- What it does: it is the contact face on a sprung copper finger that carries current in a 1600 A breaker. Six such fingers share a pole, about 270 A each.
- Seat: the finger's flat front, 8 mm wide, with the tip centred 22 mm above the finger's pivot. Fingers stand at 8.6 mm pitch.
- Opposite: a flat plate of silver-tin oxide, 12 mm high. With the pole shut, it is 2.5 mm from the finger's seat and parallel to it.
- Motion: at first touch the finger leans toward the plate by about 6 degrees, top first, and then rights itself.
- A separate arcing finger parts later, so this tip doesn't break the arc.
- Peak: 176 kA over seven fingers, 25 kA each. The tip must not weld fast.
- Switched a few times a month at 40 °C.
- Contact material is a large cost. 54,000 a year.

This tip conducts but draws no arc when the breaker opens, so I choose silver-nickel. It has low contact resistance, and against silver-tin oxide it is less apt to weld than against its own kind.

It is 8 mm wide, as the finger is, 10 mm high and 2.5 mm thick, and is brazed on. That keeps it within the 12 mm plate and limits the silver alloy to 190 mm³ a tip.

The face is crowned by 0.4 mm over its height, a radius of about 31 mm. At its upper and lower edges it slopes by 9 degrees, more than the 6 that the finger leans, so a corner never touches. The contact starts about 3 mm above the middle and rolls down to it as the finger rights itself. On opening it parts up there too, and any marks stay away from the place that carries the current.

With 54,000 a year, pressing powder to shape and sintering it pays, and no silver goes into swarf.

CAD program (build123d, mm):

```python
"""Moving tip. y = 0 lies on the finger's seat and y points toward the plate; z = 0 is the tip's middle, 22 above the finger's pivot."""

from math import dist
from build123d import *

SINK = 0.6  # depth of the countersink that a stud is riveted flush into
TIP_T = 2.5
FINGER_T = 8


def discs(places, d):
    return [Pos(*p) * Face(Wire.make_circle(d / 2)) for p in places]


def disc(d, at=(0, 0)):
    return discs([at], d)[0]


def contour(points):
    """A closed sketch of lines; a point in a list of its own is the middle of an arc."""
    edges, here, middle = [], points[0], None
    for p in [*points[1:], points[0]]:
        if isinstance(p, list):
            middle = p[0]
        elif dist(here, p) > 1e-6:
            edges.append(Edge.make_three_point_arc(here, middle, p) if middle else Edge.make_line(here, p))
            here, middle = p, None
    return Face(Wire(edges))


def pad(sketch, axis, start, end, draft=0, mode=Mode.ADD):
    """Extrudes sketches along x (drawn in y, z), y (x, z) or z (x, y) from start to end; draft narrows them on the way."""
    plane = {"x": Plane.YZ.offset(start), "y": Plane.XZ.offset(-start), "z": Plane.XY.offset(start)}[axis]
    backward = (end > start) == (axis == "y")
    solids = []
    for face in [f for s in (sketch if isinstance(sketch, list) else [sketch]) for f in s.faces()]:
        face = face if face.normal_at().Z > 0 else -face
        rise = Vector(0, 0, abs(end - start))
        solid = Solid.extrude_taper(face, rise, draft) if draft else Solid.extrude(face, -rise if backward else rise)
        solids.append(plane.location * (solid if (solid.center().Z < 0) == backward else solid.mirror(Plane.XY)))
    add(solids, mode=mode)


def pocket(sketch, axis, start, end, draft=0):
    pad(sketch, axis, start, end, draft, Mode.SUBTRACT)


def holes(places, d, axis, start, end, draft=0):
    pocket(discs(places, d), axis, start, end, draft)


def rivet_holes(places, d, axis, start, end):
    """Holes for studs, countersunk at the start."""
    holes(places, d, axis, start, end)
    holes(places, d + 2 * SINK, axis, start, start + (SINK if end > start else -SINK), 45)


def leaf(sketch, t, bores=(), rivets=()):
    """A flat piece about x = 0, with holes (place, diameter); those for rivets are countersunk on both faces, so that it serves on either hand."""
    pad(sketch, "x", -t / 2, t / 2)
    if bores:
        pocket([disc(d, p) for p, d in bores], "x", -t, t)
    for p, d in rivets:
        for s in (-1, 1):
            rivet_holes([p], d, "x", s * t / 2, -s * t / 2)


thick = TIP_T

with BuildPart() as piece:
    leaf(contour([(0, -5), (thick - 0.4, -5), [(thick, 0)], (thick - 0.4, 5), (0, 5)]), FINGER_T)

result = piece.part
```
